This part is the lower member of the upper arm section in a bench magnifier, a parallelogram with 380 mm between pivots. Measure x from its first pivot and y toward the channel above it. Pins of 6 mm pass at x = 0 and 380, where collars leave 17.2 mm for the part's width. A balance spring, 14.6 mm in diameter, lies inside and pulls up to 295 N on a 5 mm cross pin at (331, 5). Compression along the part reaches about 650 N. The channel is 18.6 mm wide inside, and its legs come down to y = 9.5 when the arm is level, but only to y = 16 within 26 mm of the first pivot and 32 mm of the second, to clear the collars; no gap may open between channel and part for cuffs. A flat lead, 5 by 2.5 mm, runs inside and leaves through the underside at x = 355.5, in a grommet for a 25 by 7.5 mm slot in a 1 mm panel. The lamp is used indoors, and 20,000 are needed a year.

The part has to enclose a spring and a lead, stay open toward the channel and take 650 N end to end. A U section does all of that. At this volume it is roll-formed from punched DC01 strip, 0.91 mm thick, and powder coated.

The section is 17.2 mm wide, which leaves 15.4 mm inside for the 14.6 mm spring. The web lies at y = -7, so the lead has room under the spring. The legs rise to y = 11 and overlap the channel's by 1.5 mm with the arm level. Near the pivots, where the channel is cut back, they miss it by 5 mm, and a cuff can catch in the gap. Taller legs cannot close it: they would hit the 8 mm sleeves on the channel's pivots, which come down to y = 12.5 at the ends of the swing. So the designer of the joint plates beside the channel is asked to widen them on the arm's side to cover it, to 45 mm round the first pivot and to an upright edge 40 mm from the second, where the gap reaches 39 mm sideways at most as the arm swings. That edge must go no farther: the cross pin, 49 mm from the second pivot, is put in and staked from the sides after the plates are on, and this must be done with the arm level. Without the wider plates the gap stays open; the bar itself needs no change for them.

Strength is no problem: 325 N on each wall at a pivot gives 325 / (6 × 0.91) = 60 MPa. The strip also suits the grommet's 1 mm groove.

The ends run 7 mm past the pivots. The pivot holes are punched at 6.25 mm and the cross pin's at 5.25 mm. Powder lays 0.06 to 0.08 mm on each face, which leaves about 6.11 and 5.11 mm for the 6 and 5 mm pins. Holes of 6.1 and 5.1 mm would close to about 5.96 and 4.96 mm, and the pins would not go in. The web has the 25 by 7.5 mm slot for the lead and a 3 mm hole to hang the bar by.

The part in CadQuery (millimetres):

```python
"""Upper bar."""

import cadquery as cq

UPPER_L = 380
OVERHANG = 7
GAP, FRICTION_T, COLLAR_T = 22, 0.8, 1.6  # between the plates lie a nylon washer on each side, and beside a bar a collar too
CHANNEL_W = GAP - 2 * FRICTION_T
STRIP_T = 0.91
BAR_W, BAR_WEB, BAR_LEG, BAR_BEND = CHANNEL_W - 2 * COLLAR_T, 7, 11, 1
SLOT_W, SLOT_L, SLOT_AT, HANG_HOLE_D, HANG_HOLE_AT = 7.5, 25, 24.5, 3, 54
PIVOT_HOLE = 6.25  # both holes as punched; powder closes them by about 0.14
ANCHOR_HOLE = 5.25
ANCHOR_Y = 5
UPPER_ANCHOR = 331


def rail(length, width, web, leg, bend):
    """A U section along x, from pivot to pivot; web and leg are the y of its back and of its edges."""

    def bar(inset):
        return (
            cq.Workplane("YZ", origin=(-OVERHANG, 0, 0))
            .center((web + inset + leg) / 2, 0)
            .rect(leg - web - inset, width - 2 * inset)
            .extrude(length + 2 * OVERHANG)
            .edges("|X and <Y")
            .fillet(bend + STRIP_T - inset)
        )

    pivots = (
        cq.Workplane("XY")
        .pushPoints([(0, 0), (length, 0)])
        .circle(PIVOT_HOLE / 2)
        .extrude(width / 2, both=True)
    )
    return bar(0).cut(bar(STRIP_T)).cut(pivots)


length = UPPER_L
anchor = UPPER_ANCHOR

anchor_hole = (
    cq.Workplane("XY")
    .center(anchor, ANCHOR_Y)
    .circle(ANCHOR_HOLE / 2)
    .extrude(BAR_W / 2, both=True)
)
web_holes = (
    cq.Workplane("XZ", origin=(0, -BAR_WEB, 0))
    .pushPoints([(length - SLOT_AT, 0)])
    .slot2D(SLOT_L, SLOT_W)
    .pushPoints([(length - HANG_HOLE_AT, 0)])
    .circle(HANG_HOLE_D / 2)
    .extrude(-STRIP_T)
)

result = (
    rail(length, BAR_W, -BAR_WEB, BAR_LEG, BAR_BEND)
    .cut(anchor_hole)
    .cut(web_holes)
)
```
